Between an oil reservoir and the electronics above it we need a floor. All positions are from the centre of the tube, which has a 152 mm bore.

It rests on three posts with M6 threads, 68 mm out at 90, 210 and 330 degrees. A plastic bush of 16 mm is pressed in at the centre and guides a 10 mm rod. The rod carries a magnet that switches must sense nearby, so don't disturb its field. A coil spring of 76 mm outside diameter pushes up on the underside with up to 188 N. Two circuit-board frames stand on top, held from below by M4 screws at x = ±30, y = ±29. Two switch barrels with M8 thread screw in at (19, 0) and (-37.5, -55.5). Five cables side by side, 28 mm wide in all and centred on x = 0, pass beyond y = -66, and a clip-on rubber strip 30 mm long keeps them off the floor's edge. The air is dry. Sixty a year.

The magnet rules out ordinary steel, so this is a 5 mm plate of 6061-T6. Everything on it is a flat outline or a hole, and laser cutting gives the form in one pass. The bush's 16 mm hole is then finished to size, and the two switch holes are tapped M8 right through.

The disc is 150 mm across, 1 mm clear of the tube at each side, since it needn't touch the bore. The posts get 6.6 mm holes and the frames 4.5 mm.

The spring's 188 N goes to three posts, 63 N each, over about 32 mm from coil to post. On a strip 60 mm wide that bends the plate with roughly 8 MPa, so 5 mm is stiff as well as strong, and leaves enough thread for the barrels. The heads of the four M4 screws lie just outside the spring and keep it central.

The cable notch is open to the rim, with 3.5 mm corner radii. It is 38 mm wide, which leaves 5 mm beside the cables at each end and 31 mm of straight edge for the rubber strip.

CAD program (CadQuery, mm):

```python
"""Guide disc."""

import math
import cadquery as cq

M8 = (8, 1.25, 6.8)
CLEAR = {3: 3.4, 4: 4.5, 5: 5.5, 6: 6.6, 8: 9}
DISC_D = 150
POST_R = 68
POST_ANGLES = (90, 210, 330)
GUIDE_T = 5
NOTCH_W, NOTCH_Y, NOTCH_CORNER = 38, -66, 3.5  # the harness passes here
BUSH_D = 16
LEVEL_X = 19
START_R = 67
START_AT = 236
CARRIER_Y = 14
CARRIER_NUT_X, CARRIER_NUT_OUT = 30, 15


def polar(r, angle):
    return r * math.cos(math.radians(angle)), r * math.sin(math.radians(angle))


def around(r, angles):
    return [polar(r, a) for a in angles]


def harness_notch():
    return (
        cq.Workplane("XY")
        .center(0, NOTCH_Y - 10)
        .rect(NOTCH_W, 20)
        .extrude(GUIDE_T)
        .edges("|Z")
        .fillet(NOTCH_CORNER)
    )


CARRIER_SCREWS = [(x, side * (CARRIER_Y + CARRIER_NUT_OUT)) for side in (-1, 1) for x in (-CARRIER_NUT_X, CARRIER_NUT_X)]
REED_PLACES = [(LEVEL_X, 0), polar(START_R, START_AT)]

result = (
    cq.Workplane("XY")
    .circle(DISC_D / 2)
    .extrude(GUIDE_T)
    .cut(harness_notch())
    .faces(">Z")
    .workplane(origin=(0, 0, GUIDE_T))
    .pushPoints([(0, 0)])
    .hole(BUSH_D)
    .pushPoints(around(POST_R, POST_ANGLES))
    .hole(CLEAR[6])
    .pushPoints(CARRIER_SCREWS)
    .hole(CLEAR[4])
    .pushPoints(REED_PLACES)
    .hole(M8[0])
)
```
